A drone's outer arm carries a drive unit that clamps onto a round 40 mm seat, with the rotor's axis 363 mm from the arm's inner end and 38 mm of seat beyond it; the rotor lifts up to 154 N. Over the inner 64 mm a plastic hinge piece is moulded on: it covers one side from the end to 54.5 mm, closes all round from there, wraps round the tube's sawn inner end and lines the first 5 mm of its bore, and must neither slip nor turn. Inside runs a lead with a 16 x 12 mm plug that is drawn out at the free end, everything stands in spray and sun, cost matters more than the last 100 g, and 8,000 are needed a year.

A plain round tube gives the clamp its seat and the lead its duct. Aluminium 6061-T6 costs less than carbon and needs only sawing, drilling and anodising.

The size is 40 x 1.5 mm and 401 mm long. Even the full moment at the inner end, 154 x 0.363 = 56 N m, gives 33 MPa over 1,683 mm³, against a yield of about 240. The 37 mm bore passes the plug easily.

Four 5 mm holes let the moulded plastic flow in and key it against slipping and turning. Three lie in a row on the side that the hinge piece covers, at 18, 38 and 59 mm; the fourth is opposite the last, where the plastic closes all round. All are on the tube's sides, near the neutral axis for lift.

The free end is chamfered 0.4 mm inside and out, so that it cuts neither the lead nor the fitter.

The part in CadQuery (millimetres):

```python
"""Arm tube."""

import cadquery as cq

ARM_TIP = 738
HINGE_R = 335
TUBE_D, TUBE_BORE, TUBE_CHAMFER = 40, 37, 0.4  # the tube end is the seat of a standard 40 mm drive unit
TUBE_START = 2
KEYS, KEY_HOLE = ((20, 90), (40, 90), (61, 90), (61, 270)), 5  # x from the hinge's axis, which lies TUBE_START before the tube's inner end, and angle from the top, of the holes that key the hinge piece

TUBE_L = ARM_TIP - HINGE_R - TUBE_START


def sawn_tube(length):
    """Arm tubing along x; the end away from the hinge is chamfered inside and out."""
    outside, inside, back = TUBE_D / 2, TUBE_BORE / 2, length - TUBE_CHAMFER
    return (
        cq.Workplane("XZ")
        .polyline([
            (0, inside),
            (0, outside),
            (back, outside),
            (length, outside - TUBE_CHAMFER),
            (length, inside + TUBE_CHAMFER),
            (back, inside),
        ])
        .close()
        .revolve(360, (0, 0, 0), (1, 0, 0))
    )


arm = sawn_tube(TUBE_L)
for x, angle in KEYS:
    key_hole = (
        cq.Workplane("XY", origin=(x - TUBE_START, 0, 10))
        .circle(KEY_HOLE / 2)
        .extrude(TUBE_D - 10)
        .rotate((0, 0, 0), (1, 0, 0), angle)
    )
    arm = arm.cut(key_hole)

result = arm
```
